Background: a lathe tool holder has a small swivelling coolant outlet. This part is the piece that swivels; everything is measured from its centre.

- It is clamped between two cones of 30° half angle, made for a 5.5 mm sphere. They touch it on circles 4.76 mm across, 1.375 mm above and below the centre.
- It tilts 20° each way, and both circles must stay on unbroken sphere.
- From above it takes either a soft jet pipe with an M3 thread and a 1.5 mm bore, or an M3 × 3 set screw that shuts it by jamming at the thread's end.
- The passage must not choke the pipe.
- Water-based coolant at 20 bar, always wet.
- 1,500 a year.

Always wet and too small to keep oiled, the ball is stainless. Grade 303 cuts freely, so it is drilled, tapped, formed and parted off in one set-up.

The bore is 2.5 mm, the tapping size for M3 and wider than the pipe's own 1.5 mm. The thread goes 3.8 mm deep, so the 3 mm screw sinks fully before it jams in the run-out.

Flats give the drill and tap clean ends, but they eat into the sphere. The clamping circles lie 60° from the bore's axis. The upper flat, 2.2 mm above the centre, has its edge at 37° and leaves 23° of tilt. The lower one, 2.4 mm below, has its edge at 29° and leaves 31°. Both cover the 20° asked for.

Whether the jammed screw holds 20 bar without a drip is to be tested.

The part in OpenSCAD (millimetres):

```openscad
// Nozzle ball.

$fn = 96;

NOZZLE_D = 5.5;
NOZZLE_TOP = 2.2;
NOZZLE_BOTTOM = 2.4;  // the lower flat stays inside the seat's line up to 30 degrees of tilt
JET_D = 2.5;
PIPE_THREAD_D = 3;
PIPE_THREAD_L = 3.8;
eps = 0.01;

module ball() {
    difference() {
        rotate_extrude()
            intersection() {
                circle(d = NOZZLE_D);
                translate([0, -NOZZLE_BOTTOM])
                    square([NOZZLE_D, NOZZLE_TOP + NOZZLE_BOTTOM]);
            }
        translate([0, 0, -NOZZLE_BOTTOM - eps])
            cylinder(d = JET_D, h = NOZZLE_TOP + NOZZLE_BOTTOM + 2 * eps);
        translate([0, 0, NOZZLE_TOP - PIPE_THREAD_L])
            cylinder(d = PIPE_THREAD_D, h = PIPE_THREAD_L + eps);
    }
}

ball();
```
